A drone of up to 56 kg stands on two of these, one on each side, 300 of them a year. Each runs fore and aft through fittings on two legs, 140 mm before and behind its middle and 35 mm wide along it, and soft shoes 135 mm long, which reach 7 mm past its ends, meet the ground. A hard landing at twice the weight puts 275 N on each end, the aircraft's mass centre lies 750 mm above the ground, it must not tip on a 15 degree slope, and the ground is wet, stony or muddy.

The slope needs 750 mm × tan 15° = 201 mm each way, but the shoes set the least length: to sit outside the fittings they need 140 + 17.5 + 135 − 7 = 286 mm. I make the skid 700 mm long, and 350 mm each way holds to about 25°, with something left for landing on the move.

A straight tube slides through both leg fittings and takes the shoes on its ends. I saw it from rolled phenolic laminate, 25 mm outside with a 1.5 mm wall; it is light and doesn't rust.

The worst bending is at the outer edge of a leg fitting, 132 mm from the shoe's middle: 275 N × 132 mm = 36 N m. On 614 mm³ that is 59 MPa, which this laminate should bear, though a stone right under the tip would take most of the margin.

Two 3 mm cross holes, 280 mm apart, take pins through the fittings, so the skid can neither slide nor turn if a bond fails. They lie inside the fittings, away from the highest stress.

CAD program (CadQuery, mm):

```python
"""Skid, drawn along z from one end; its middle is at z = 350."""

import cadquery as cq

SIDES = (1, -1)
PIN_D = 3  # DIN 1481 spring pins through the tubes, drawn as fitted
SKID_D = 25
SKID_WALL = 1.5
SKID_L = 700
LEG_Y = 140

# The holes of the spring pins, across the tube
pin_holes = (
    cq.Workplane("XZ")
    .pushPoints([(0, SKID_L / 2 + s * LEG_Y) for s in SIDES])
    .circle(PIN_D / 2)
    .extrude(SKID_D, both=True)
)

result = (
    cq.Workplane("XY")
    .circle(SKID_D / 2)
    .circle(SKID_D / 2 - SKID_WALL)
    .extrude(SKID_L)
    .cut(pin_holes)
)
```
